A suspension arm on a tracked vehicle swings on a replaceable shoulder screw, ISO 7379, 20 x 100 mm with a 22 mm long M16 end. This part anchors that screw in the hull and must let it be changed from outside. The hull there is a 4 mm plate backed by a 40 mm box tube with 2 mm walls, both to be pierced to suit. Take the plate's outer face as datum. The arm runs against a face 4 mm outside it, with a 30 mm bush flange and a seal ring 34 mm across; arm, play and washer use up 74.2 mm of the screw's shoulder. In a knock the screw is tilted with 157 N m. Mud and water reach the outside, and the hull must stay tight. Yearly need: 400.

The thread must not carry the tilt, so the shoulder itself goes into the socket. Of its 100 mm, 25.8 mm are left below the running face. A 20 mm H7 bore takes 21.8 mm of that, and a 4 mm relief below lets the reamer finish the full seat. The edge pressure is about 6 x 157,500 / (20 x 21.8²) = 99 MPa, which suits S355.

Below the shoulder's floor lie 24 mm of M16, enough for the screw's 22 mm end. The thread carries no tilt and only holds the screw in, but it is open to the inside of the hull. The screw therefore goes in with medium-strength thread locker all round its thread, which keeps the water out and still lets a key undo it. Each new screw needs a cleaned thread and fresh locker.

Outside, a 36 mm collar, 4 mm high, gives the bush flange and the whole seal ring a face to run on, and stops the socket against the plate. The 27.8 mm body reaches 46 mm inward, 2 mm past the tube's far wall, so that it can be welded there too.

It is turned from bar. Bore and thread are finished after welding, from outside, because the heat would pull an earlier fit out of round.

The model, in FreeCAD:

```python
"""Pivot socket. The pin's shoulder goes into its bore, H7, so that the thread only holds it in."""

import FreeCAD as App
import Part
from FreeCAD import Vector

LEAD_IN = 0.5  # chamfer on shaft ends and bore mouths
WELD_FIT = 0.2  # play of a round piece in the hole that it is welded into
BOSS_L = 68
BUSH_D = 20
BUSH_T = 1.5
PIN_L = 100
PIN_THREAD = 16
PIVOT_D, PIVOT_ROOT, PIVOT_COLLAR, PIVOT_RELIEF = 28, 46, (36, 4), (20.6, 4)  # its socket, with a relief for the reamer
PIVOT_WASHER, PIVOT_PLAY = (21, 37, 3), 0.2  # ISO 7089, and the arm's end play
PIN_SINK = PIN_L - PIVOT_WASHER[2] - BOSS_L - 2 * BUSH_T - PIVOT_PLAY


def section(*corners):
    """Half section of a turned piece from (diameter, z) or (diameter, z, chamfer) corners."""
    points = []
    for before, corner, after in zip(corners[-1:] + corners[:-1], corners, corners[1:] + corners[:1]):
        here = Vector(corner[0] / 2, 0, corner[1])
        if len(corner) > 2:
            for c in (before, after):
                points.append(here + (Vector(c[0] / 2, 0, c[1]) - here).normalize() * corner[2])
        else:
            points.append(here)
    return Part.Face(Part.makePolygon(points + points[:1]))


(collar, face), (wide, long), root = PIVOT_COLLAR, PIVOT_RELIEF, PIVOT_D - WELD_FIT
floor = face - PIN_SINK
socket = section((PIN_THREAD, -PIVOT_ROOT), (root, -PIVOT_ROOT, 1), (root, 0), (collar, 0), (collar, face, LEAD_IN), (BUSH_D, face, LEAD_IN), (BUSH_D, floor + long),
                 (wide, floor + long), (wide, floor), (PIN_THREAD, floor)).revolve(Vector(0, 0, 0), Vector(0, 0, 1), 360)

result = socket
Part.show(result)
```
